- Closes the rear end of a camera pod on an outdoor robot; taken off to reach the camera's plugs.
- Datum: the centre of the pod's end face.
- Pod: an aluminium tube, 104 × 116 mm outside with 5 mm corner radii. The walls are 3 mm thick, but thicker in the corners and in pads midway along two sides.
- Threads in those corners: four M3, 10 mm deep, on a 90 × 102 mm pattern.
- Gasket: EPDM, 1 mm thick, as wide as the tube's walls. It must be squeezed to 0.8 mm all round, also midway between the screws.
- Nothing mounts on the piece; a breather elsewhere evens out the pressure.
- IP55, −20 to +50 °C, sun and rain.
- 200 a year.

Only stiffness matters here. With screws just at the corners, the gasket pushes the plate outward over spans of 90 and 102 mm, and there is only 0.2 mm of squeeze to lose. Bending stiffness goes with the cube of thickness, so a 3 mm sheet would bow eight times as far as the 6 mm plate I use.

More screws would allow a thinner lid, but two of the tube's walls are only 3 mm thick all the way between the corners, with no room for threads.

The outline repeats the pod's 104 × 116 mm with its 5 mm radii, so no edge stands out to catch water or a sleeve. Four 3.4 mm holes clear the M3 screws. With M3 × 16 about 9 mm reaches into the thread. It is a flat laser-cut blank in 5052, with no pocket and no bend, and either face may lie inward.

The model, in CadQuery:

```python
"""Pod back.

The origin is the centre of the plate's inner face, 0.8 mm outside the pod's end face, as the squeezed gasket lies between; z points away from the pod.
"""

import cadquery as cq

SIDES = (-1, 1)
CLEAR = {2: 2.4, 3: 3.4, 4: 4.5, 5: 5.5, 6: 6.6, 10: 10.5, 12: 12.5}


def grid(x, y):
    """The four corners of a pattern x by y about the origin."""
    return [(i * x / 2, j * y / 2) for i in SIDES for j in SIDES]


POD_W = 104
POD_H = 116
POD_R = 5
POD_SCREWS = grid(90, 102)
BACK_T = 6

result = (
    cq.Workplane("XY")
    .box(POD_W, POD_H, BACK_T, centered=(True, True, False))
    .edges("|Z")
    .fillet(POD_R)
    .faces(">Z")
    .workplane(origin=(0, 0, 0))
    .pushPoints(POD_SCREWS)
    .hole(CLEAR[3])
)
```
